The right foot of a 1.3 kg walking robot needs a base that joins the ankle to a glued rubber sole. Datum: the point under the ankle; x toward the robot's left, y back.

- Ankle yoke: flat underside with four M2 threads at x = ±6, y = -30 and 11. The flat is 21 mm wide, centred on x = 0, and ends at y = -38.5.
- Sole: 5 mm rubber, glued to the underside, so nothing may stand out there.
- The left foot is a mirror image about x = 25. The feet must pass each other with at least 15 mm between them, legs straight.
- The robot stands on this foot alone while stepping and needs as much footprint as the gap allows. Limit: 50 x 100 mm.
- Load: 13 N on any edge.
- 100 a year. Expect knocks against desk objects.

Footprint and gap pull against each other, so the plate stands off-centre. It is 45 x 92 mm, shifted 6.5 mm outward, and its inner edge at x = 16 leaves 18 mm between the feet. It is also set 12 mm forward, with the toe at y = -58 and the heel at y = 34. The corners have a 10 mm radius, so they don't catch.

Flat 1.5 mm 5052-H32, laser-cut and anodised, is enough. With all 13 N on the toe edge, 19.5 mm ahead of the yoke's flat, bending is 254 N mm. Carried by the flat's 21 mm width alone, that is 32 MPa, against a yield of about 190 MPa.

The four screws go in from below and are countersunk 1.05 mm deep, so the sole glues onto a flush face.

The part in CadQuery (millimetres):

```python
"""Right foot plate."""

import cadquery as cq

T = 1.5  # sheet thickness
M2_CLEAR = 2.4
M2_SINK = 4.5
FOOT_SCREWS = [(x, y) for x in (-6, 6) for y in (-30, 11)]
FOOT_W = 45
FOOT_L = 92
FOOT_R = 10
FOOT_OUT = 6.5
FOOT_AHEAD = 12

side = -1

plate = (
    cq.Workplane("XY")
    .center(side * FOOT_OUT, -FOOT_AHEAD)
    .rect(FOOT_W, FOOT_L)
    .extrude(T)
    .edges("|Z")
    .fillet(FOOT_R)
)

# Screw holes, countersunk for M2 from below, where the workplane's y runs backwards
plate = (
    plate.faces("<Z")
    .workplane(origin=(0, 0, 0))
    .pushPoints([(x, -y) for x, y in FOOT_SCREWS])
    .cskHole(M2_CLEAR, M2_SINK, 90)
)

result = plate
```
